Two neutral cables, one from above and one from below, meet in this terminal in the middle of a 200 A meter box. They are stiff, up to 17.3 mm thick, and must be laid in from the front. Sizes in mm, from the meter's axis and forward from the box's back.

- Seat: flat aluminium strap, 9.8 forward, over M5 threads 18.3 right, 18 up and 18 down.
- Each cable gets a sliding T-shaped cap, 25.4 long and 14 thick. Its neck is 17.4 wide; its shoulders are 22 wide, rounded 0.4, start 4.2 below its top and rise outward at 15°.
- A screw in each cap is tightened to 28 N m and presses on the cable with about 8.5 kN.
- Insulating blocks: 24.1 left and right.
- Live metal: 25 left and right, from 32.4 up and down, 57.5 forward. Keep 9.5 of air.

100,000 a year, for damp outdoor boxes.

Cables that can't be threaded endways need an open channel. Channel, cap grooves and foot all share one section, so I extrude it in 6061-T6, saw it to 60 long, drill two holes and tin it. The length takes both caps in line.

The channel is 17.8 wide with a round floor, 33.3 below the lips. Cap and thickest cable use 14 + 17.3 = 31.3 of that. The screw's force pulls the cap up against the lips: 8500/(2 x 1.7 x 25.4) = 98 MPa, which this alloy stands. The lips slope by 15° with the cap, so the same force draws the walls together.

The channel sits 4 left of the axis. That leaves the foot, 4 thick, room on the right for its screws, reached straight from the front. With the channel on the axis, its 33 wide head would reach 16.5 right and overhang them. They stand 36 apart and resist the tightening torque with 28/0.036 = 780 N each.

The top is 48.5 forward, which keeps 10.3 to the live metal.

CAD program (FreeCAD, mm):

```python
"""Neutral lug."""

from math import radians, tan
import FreeCAD as App
import Part
from FreeCAD import Vector

T = 1.52
PAD_RISE = 6
PAD = T + PAD_RISE
M5_CLEAR = 5.5
CHANNEL_W, CHANNEL_DEPTH, CHANNEL_WALL = 17.8, 33.3, 4.5  # the cap passes over insulation 21 across
HEAD_W, HEAD_H, LIP_T = 33, 19, 4.2
CAP_W = 22
CAP_T = 14
CAP_PLAY = 0.4
HOOK = 15  # the cap's shoulders and the lips slope, so the screw's force draws the walls together
NEUTRAL_X = -4
NEUTRAL_TOP = 48.5
NEUTRAL_L = 60
FOOT_T, FOOT_END, BOND_X, BOND_AT = 4, 23.6, 18.3, 18  # the neutral's foot and its two bonding screws
STRAP_T = 2.28
NEUTRAL_SCREWS = [(BOND_X, s * BOND_AT) for s in (1, -1)]


def shoulders(play):
    """The wide part of a lug's cap, or with play its groove; z = 0 is the top of the lips."""
    half = (CAP_W + play) / 2
    side = [(x, (x - CHANNEL_W / 2) * tan(radians(HOOK)) - LIP_T) for x in (CHANNEL_W / 4, half)] + [(half, -CAP_T - play)]
    return [(-x, z) for x, z in side] + side[::-1]


def extruded(wire):
    """A profile drawn at the lug's lower end, extruded up over its length; y is up in the box, z forward."""
    return Part.Face(wire).extrude(Vector(0, NEUTRAL_L, 0))


def u_bar(depth, width):
    """A bar with a round bottom; z = 0 is its top."""
    r, y = width / 2, -NEUTRAL_L / 2
    a, b = Vector(-r, y, 0), Vector(-r, y, r - depth)
    c, d = Vector(r, y, r - depth), Vector(r, y, 0)
    return extruded(Part.Wire([
        Part.LineSegment(a, b).toShape(),
        Part.Arc(b, Vector(0, y, -depth), c).toShape(),
        Part.LineSegment(c, d).toShape(),
        Part.LineSegment(d, a).toShape(),
    ]))


def rounded_bar(x, z, width, height, radius):
    """A bar with its four long edges rounded, from its low corner."""
    bar = Part.makeBox(width, NEUTRAL_L, height, Vector(x, -NEUTRAL_L / 2, z))
    return bar.makeFillet(radius, [e for e in bar.Edges if e.BoundBox.YLength > NEUTRAL_L / 2])


def channel():
    """The U that a cable is laid in, with grooves for the cap."""
    body = u_bar(CHANNEL_DEPTH + CHANNEL_WALL, CHANNEL_W + 2 * CHANNEL_WALL)
    body = body.fuse(rounded_bar(-HEAD_W / 2, -HEAD_H, HEAD_W, HEAD_H, 1.5)).removeSplitter()
    body = body.cut(u_bar(CHANNEL_DEPTH, CHANNEL_W))
    points = [Vector(x, -NEUTRAL_L / 2, z) for x, z in shoulders(CAP_PLAY)]
    body = body.cut(extruded(Part.makePolygon(points + points[:1]))).removeSplitter()
    lips = [
        e for e in body.Edges
        if e.BoundBox.YLength > NEUTRAL_L / 2
        and abs(e.CenterOfMass.z) < 0.001
        and abs(abs(e.CenterOfMass.x) - CHANNEL_W / 2) < 0.001
    ]
    return body.makeFillet(1, lips)


FOOT_START = NEUTRAL_X - CHANNEL_W / 2 - CHANNEL_WALL

# About the meter's axis, at its level in the box: the channel stands on a foot.
neutral = channel().translated(Vector(NEUTRAL_X, 0, NEUTRAL_TOP))
foot = rounded_bar(FOOT_START, PAD + STRAP_T, FOOT_END - FOOT_START, FOOT_T, 0.5)
neutral = neutral.fuse(foot).removeSplitter()
for x, y in NEUTRAL_SCREWS:
    neutral = neutral.cut(Part.makeCylinder(M5_CLEAR / 2, STRAP_T + FOOT_T + 1, Vector(x, y, PAD)))

result = neutral
Part.show(result)
```
